Below the rear bumper of a hospital robot there is an open band where mops and fingers would reach the frame. Design the cover that closes it. It has to come off quickly, because two screws of the rear shell lie behind it.

Heights are from the ground; other positions are from the robot's middle, y to the rear.

- Floor plate: underside at 30, M4 threads at (±100, 415) and (±296, 246). Its rear corners are cut away for the castors: its edge ends at x = ±144 along the rear and at y = 299 along the sides.
- Bumper: underside at 45, following the body's outline of 632 × 890 with 100 mm corners and gently bowed ends.
- Side panels: they end at y = 234.
- Castors: at (±220, 330); their wheels sweep a radius of 71 as they swivel.
- Ground clearance: the cover itself stays at 27 or higher.

The bumper takes the knocks. This part sees kicks, cleaning and disinfectant. 500 a year.

It is a shallow curved rim with a flange, 629 mm wide, and it shows. I mould it in PC-ABS. The wall is 3 mm in the flange and grows in the rim, to 3.3 at the sides and 3.6 at the middle of the rear, where it leans most. The rim runs from 27 up to 45 and widens slightly upward, so it leaves the mould freely; inside corners have 1.5 mm radii.

The flange is 3 mm thick and lies flat under the floor plate, exactly filling the height from 27 to 30. It is only 28 mm wide, since more would add plastic and hold nothing. Round each castor it is cut back to a radius of 74, which leaves 3 mm to the swinging wheels. At each corner, where the floor is cut away, rim and flange span some 240 mm by themselves, and beside the castor the flange is down to 5 mm, the rim's foot included. This is the weak spot for kicks, and I have no sum that shows it holds. The first mouldings, screwed to a floor plate, must be kicked there; if one cracks or stays bent, the rim needs 1 mm more wall on its inside, where 2 mm are free before the radius of 74.

Four screws from below hold it. The inner two pass round 4.8 mm holes and set its place. The outer two, 592 mm apart, pass slots of 6.8 × 4.8 lying across the robot, because a moulding this wide varies in length from batch to batch. Without the slots a short one would have to be forced onto its threads.

The ends stop 0.4 mm short of the side panels.

The model, in FreeCAD:

```python
"""Rear lip. Heights are from the ground, but the robot's rear is -y here: turned half round about the upright axis through the robot's middle, the lip lies as it is fitted."""

import math
import FreeCAD as App
import Part
from FreeCAD import Vector

HALF_W, HALF_L, STRAIGHT = 316, 445, 234
BODY = (HALF_W, HALF_L, STRAIGHT, 450, 100, 1500)
REAR_SILL = (313, 440, 230, 450, 97, 1500)
SILL_Z = 27
BUMPER_Z0 = 45
WALL, GAP, DRAFT = 3, 0.4, 1
COVE = WALL / 2
LIP_SCREW_X, LIP_SCREW_IN, LIP_SIDE_SCREW = 100, 25, (296, 246)
LIP_HOLE, LIP_SLOT = 4.8, 2  # ISO 273 coarse; the outer two are slots, for the scatter of the moulding's width
CASTOR_X = 220
REAR_CASTOR_Y = 330
CASTOR_ROOM = 76
SIDES = (1, -1)


def outline(plan, inset=0.0, z=0.0):
    """The plan's outline, set in by inset: straight sides, then three tangent arcs to the middle of each end."""
    half_w, half_l, straight, r_side, r_corner, r_end = plan
    side, end = Vector(half_w - r_side, straight, 0), Vector(0, half_l - r_end, 0)
    a, b, way = r_side - r_corner, r_end - r_corner, side - end
    along = (b * b - a * a + way.Length ** 2) / (2 * way.Length)
    way.normalize()
    corner = end + way * along + Vector(way.y, -way.x, 0) * math.sqrt(b * b - along * along)
    u0, u1, u2 = Vector(1, 0, 0), (corner - side).normalize(), (corner - end).normalize()
    quarter = [side + u0 * (r_side - inset), side + (u0 + u1).normalize() * (r_side - inset), corner + u1 * (r_corner - inset),
               corner + (u1 + u2).normalize() * (r_corner - inset), corner + u2 * (r_corner - inset)]
    half = [(p.x, p.y) for p in quarter] + [(0, half_l - inset)] + [(-p.x, p.y) for p in quarter[::-1]]
    edges = []
    for s in SIDES:
        p = [Vector(s * x, s * y, z) for x, y in half]
        edges += [Part.Arc(*p[k:k + 3]).toShape() for k in range(0, 10, 2)]
        edges.append(Part.LineSegment(p[-1], Vector(p[-1].x, -p[-1].y, z)).toShape())
    return Part.Wire(edges)


def hull(*rows):
    """A solid through outlines. A row is (inset, z, plan)."""
    return Part.makeLoft([outline(plan, inset, z) for inset, z, plan in rows], True, True)


def block(x0, x1, y0, y1, z0, z1):
    return Part.makeBox(x1 - x0, y1 - y0, z1 - z0, Vector(x0, y0, z0))


def slot(x, y, z, separation, width, height):
    """A slot along x, centred on x, y and rising from z."""
    a, r = separation / 2, width / 2
    wire = Part.Wire([
        Part.LineSegment(Vector(x - a, y - r, z), Vector(x + a, y - r, z)).toShape(),
        Part.Arc(Vector(x + a, y - r, z), Vector(x + a + r, y, z), Vector(x + a, y + r, z)).toShape(),
        Part.LineSegment(Vector(x + a, y + r, z), Vector(x - a, y + r, z)).toShape(),
        Part.Arc(Vector(x - a, y + r, z), Vector(x - a - r, y, z), Vector(x - a, y - r, z)).toShape(),
    ])
    return Part.Face(wire).extrude(Vector(0, 0, height))


def lip_body(sill, wall=0.0):
    top = BUMPER_Z0 + 2
    return hull((wall, SILL_Z + wall, sill), (1.5 + wall, top - 5 + wall * 0.8, BODY), (1.4 + wall, top, BODY))


def lip_room(sill):
    """The inside of a lip, rounded where flange, ramp and rim meet"""
    room = lip_body(sill, WALL).common(block(-400, 400, -500, -200, 0, 60)).Solids[0]
    corners = [e for e in room.Edges
               if abs(e.Vertexes[0].Z - e.Vertexes[-1].Z) < 1e-4
               and e.CenterOfMass.z < BUMPER_Z0 and e.CenterOfMass.y < -201]
    return room.makeFillet(COVE, corners)


sill = REAR_SILL
castor_y = REAR_CASTOR_Y

lip = lip_body(sill).cut(lip_room(sill))
lip = lip.cut(block(-400, 400, -STRAIGHT - GAP, 500, 0, 60))
lip = lip.cut(block(-400, 400, -500, 0, BUMPER_Z0, 60))
lip = lip.cut(hull((28, SILL_Z - 1, sill), (27.8, SILL_Z + 8, sill)))

# Room for the castors, widening upwards; the cones' seams face the middle, clear of the flange
castor_r = CASTOR_ROOM - 2
castor = Part.makeCone(castor_r, castor_r + 10 * math.tan(math.radians(DRAFT)), 10, Vector(-CASTOR_X, -castor_y, SILL_Z))
lip = lip.cut(castor)
lip = lip.cut(castor.rotated(Vector(0, -castor_y, 0), Vector(0, 0, 1), 180))

for s in SIDES:
    lip = lip.cut(Part.makeCylinder(LIP_HOLE / 2, WALL, Vector(s * LIP_SCREW_X, -(sill[1] - LIP_SCREW_IN), SILL_Z)))
    lip = lip.cut(slot(s * LIP_SIDE_SCREW[0], -LIP_SIDE_SCREW[1], SILL_Z, LIP_SLOT, LIP_HOLE, WALL))

result = lip
Part.show(result)
```
